Job: close the open front end of each support leg on a pallet stacker, so that film and splinters stay out and the leg can take a knock from a pallet at 0.3 m/s. The leg is a steel box 120 wide and 50 high, with 10 mm walls, outer corners of 10 mm radius and a square-cut end. Take the centre of that end as datum. When lowered, a fork covers the leg: its underside is 32 mm above the datum, and its flanks are 82 mm to each side. The floor is 55 below. The closure has to stay on for the truck's life and must not stand out past the leg's sides, top or bottom. Dry indoor floors. Each truck has two, so 600 a year.

A flat plate does this job, laser cut from 6 mm S355 so that it welds to the box without trouble. I make it 114 x 44, which is 3 mm inside the leg's outline all round. That step holds a fillet weld on the face of the box end, and the weld stays within the leg's sides, where the fork comes down.

The plate still overlaps the 10 mm walls by 7 mm on every side, so a knock goes straight into the walls and the weld only has to hold it in place. The 7 mm corner radius is the leg's own 10 less the same 3 mm step, which keeps the weld even round the corners. It needs no holes or bends.

The model, in FreeCAD:

```python
"""Leg nose, drawn lying flat. The origin is the centre of the box end; X runs across the leg, Y up and Z forward, away from the box."""

import FreeCAD as App
import Part
from FreeCAD import Vector

LEG_W = 120
LEG_H = 50
LEG_T = 10
LEG_NOSE_T = 6


def pad(size, r, height):
    """A block about the Z axis, with round corners."""
    box = Part.makeBox(size[0], size[1], height, Vector(-size[0] / 2, -size[1] / 2, 0))
    corners = [e for e in box.Edges if abs(e.Vertexes[0].Z - e.Vertexes[-1].Z) > height / 2]
    return box.makeFillet(r, corners)


def make_leg_nose():
    return pad((LEG_W - 6, LEG_H - 6), LEG_T - 3, LEG_NOSE_T)


result = make_leg_nose()
Part.show(result)
```
